About 2.75 million of these a year are stacked 80 mm long to form the twelve teeth of a servo motor's stator, in which the flux alternates at up to 417 Hz. From the motor's axis, the rotor turns at 47.7 mm diameter inside them; ready-wound bobbins with a tunnel 6.7 wide, reaching from radius 25.8 to 41.15, must slide on every 30 degrees from outside. A separate yoke then closes round the teeth, with a seat for each that is 6.6 wide at radius 41.2, narrows by 15 degrees a side and has its floor at 42.2, and the teeth must stay evenly spaced through all of this.

Because the coils come from outside, the slots are open outward and the teeth are joined only at the bore. The sheet is a star: twelve parallel shanks 6.6 wide, leaving 0.05 mm a side in the bobbin.

Bridges 0.4 thick and 2.4 long tie neighbouring teeth, so one punched piece sets their spacing. They leak some flux, but they saturate, and 0.4 is about as thin as a 0.35 mm sheet punches cleanly. Beyond each bridge the slot widens to 5 mm at radius 25.8.

The 49 mm bore leaves 0.65 mm round the rotor. The tooth ends taper by 15 degrees a side and stand 0.01 mm proud of the seat's floor, so the yoke wedges them tight.

At 417 Hz eddy losses call for thin, low-loss steel, hence M270-35A. Millions a year pay for a progressive die.

The model, in FreeCAD:

```python
"""Stator lamination. The star: twelve teeth, joined by bridges at the bore."""

import math
import FreeCAD as App
import Part
from FreeCAD import Vector

STAR_GRIP = 0.02  # of the teeth in the yoke, which goes on at 120 C; the housing's grip adds to it
TEETH = 12
SHEET = 0.35
STATOR_BORE, TOOTH_W, TOOTH_FROM, TOOTH_TO = 49, 6.6, 25.8, 41.2  # along a tooth: start and end of its shank
BRIDGE_T, BRIDGE_L, BRIDGE_MOUTH = 0.4, 2.4, 5  # joins two teeth at the bore, and saturates
TOOTH_SEAT, TOOTH_WEDGE = 1, 15  # a tooth's end wedges in the yoke: deep, angle of its flanks


def tan(degrees):
    return math.tan(math.radians(degrees))


def turned(point, degrees):
    c, s = math.cos(math.radians(degrees)), math.sin(math.radians(degrees))
    return point[0] * c - point[1] * s, point[0] * s + point[1] * c


def ring_of(point, count=4, start=0):
    return [turned(point, start + 360 / count * k) for k in range(count)]


def outline(corners):
    """A closed outline."""
    points = [Vector(x, y, 0) for x, y in corners]
    return Part.Face(Part.makePolygon(points + points[:1]))


def both_sides(side):
    """Corners beside the tooth on the x axis, and their mirror images beside the next."""
    return [*side, *[turned((x, -y), 360 / TEETH) for x, y in side[::-1]]]


def tooth_flank(x):
    """A point on the flank of a tooth's wedge."""
    return x, TOOTH_W / 2 - (x - TOOTH_TO) * tan(TOOTH_WEDGE)


def slot_corners():
    """One slot of the star, open to the outside."""
    half = 180 / TEETH
    return both_sides([turned((STATOR_BORE / 2 + BRIDGE_T, -BRIDGE_L / 2), half), (TOOTH_FROM, beside_slot(TOOTH_FROM, BRIDGE_MOUTH)), (TOOTH_FROM, TOOTH_W / 2),
                       tooth_flank(TOOTH_TO), tooth_flank(TOOTH_TO + 4 * TOOTH_SEAT)])


def beside_slot(x, wide):
    """Where a strip of that width, down the middle of a slot, has its edge."""
    return x * tan(180 / TEETH) - wide / 2 / math.cos(math.pi / TEETH)


def star_rim():
    """The ends of the teeth lie on this polygon."""
    x = TOOTH_TO + TOOTH_SEAT + STAR_GRIP / 2
    return ring_of((x, beside_slot(x, 0)), TEETH)


lamination = outline(star_rim()).extrude(Vector(0, 0, SHEET))
lamination = lamination.cut(Part.makeCylinder(STATOR_BORE / 2, SHEET))
slot = outline(slot_corners()).extrude(Vector(0, 0, SHEET))
for k in range(TEETH):
    lamination = lamination.cut(slot.rotated(Vector(0, 0, 0), Vector(0, 0, 1), 360 / TEETH * k))

result = lamination
Part.show(result)
```
